Where the lead leaves a micro servo, something must fill the notch in the end wall, grip the wires and keep the circuit board's end from lifting. Datum: the middle of the lead, on the wall's outer face.

- Lead: three round wires of 1.0 mm, side by side, running straight through.
- Notch: open at the top, where an aluminium case closes it. It runs from 1.05 mm below the datum to 3.2 above, is 4.6 mm wide at the top, and narrows by 3° a side. The wall is 0.85 mm thick and leans in by 1° toward its foot; depths count from its outer face at the top.
- Board: its end is 1.9 mm in from the wall's outer face, and its upper side 1.3 mm above the datum. It rests on ledges and needs holding down only.

Nothing may stand out of the wall, since the body drops through a tight panel opening. Use is dry, with traces of gear grease. Yearly quantity 20,000.

Filling, gripping and holding down all ask for something soft, and NBR stands the grease. One moulding does all three.

The plug has the notch's tapered shape, but 0.2 mm larger on every side, so that the case squeezes it in when it closes the notch. It is 0.65 mm thick and is set 0.3 mm back from the wall's outer face.

That set-back is room to swell. Rubber keeps its volume, and the squeeze takes the plug's section, less the lead, from 20.0 to 16.2 mm², so the part within the wall grows about 0.14 mm thicker. The flange backs its inner side; if all of it goes outward, the plug still lies 0.16 mm inside the wall's face at the top and 0.09 mm at the foot, where the wall's lean leaves 0.23 mm. A plug 0.85 mm thick and 0.1 mm back would swell by 0.18 mm, and stand out by 0.08 mm at the top and by 0.15 mm at the foot.

The lead's slot is 0.8 mm high for 1.0 mm wires, so it grips them. Behind the wall a flange, 5.4 mm wide and 0.6 mm thick, is wider than the notch and keeps a pull on the lead from drawing the grommet out.

From the flange a block, 4.0 × 1.4 mm, reaches 1.05 mm further in and lies over the last 0.7 mm of the board. It is moulded 0.1 mm too low, so it presses the board onto its ledges.

The model, in build123d:

```python
"""Grommet. As moulded: larger than its notch and tight on the lead. 0 lies 0.1 mm in from the wall's outer face, the lead runs inward along Z, and Y points up."""

from build123d import *

bottom_h = 5.1
case_h = 13.2
seam = bottom_h + case_h
wall = 0.85
deck_z = -1.5
well_t = 1.1
well_z = deck_z - well_t
motor_l = 12.0
floor_t = wall
motor_z = seam + well_z - motor_l
pad_t = 0.5
board_t = 0.8
board_z = motor_z - pad_t
lead_d = 1.0
lead_z = board_z - board_t - lead_d / 2
grommet_w, grommet_foot, grommet_draft, grommet_squeeze = 4.6, floor_t, 3, 0.2
grommet_t = wall
grommet_relief = 0.2  # off the plug's outer face, where the squeezed rubber swells
flange_w = 5.4
flange_t = 0.6
keeper_w, keeper_h, keeper_l, keeper_squeeze = 4.0, 1.4, 1.05, 0.1

rise = bottom_h - grommet_foot
with BuildPart() as grommet:
    with BuildSketch(Plane.XY.offset(grommet_relief)):
        with Locations(Location((0, bottom_h + grommet_squeeze - lead_z), 180)):
            Trapezoid(grommet_w + 2 * grommet_squeeze, rise + 2 * grommet_squeeze, 90 - grommet_draft, align=(Align.CENTER, Align.MIN))
    extrude(amount=grommet_t - grommet_relief)
    with Locations((0, grommet_foot - lead_z, grommet_t)):
        Box(flange_w, rise, flange_t, align=(Align.CENTER, Align.MIN, Align.MIN))
    # Keeper: it holds the board's end down on the ledges
    with Locations((0, board_z - keeper_squeeze - lead_z, grommet_t + flange_t)):
        Box(keeper_w, keeper_h, keeper_l, align=(Align.CENTER, Align.MIN, Align.MIN))
    with BuildSketch():
        SlotCenterToCenter(2 * lead_d, lead_d - grommet_squeeze)
    extrude(amount=grommet_t + flange_t, mode=Mode.SUBTRACT)

result = grommet.part
```
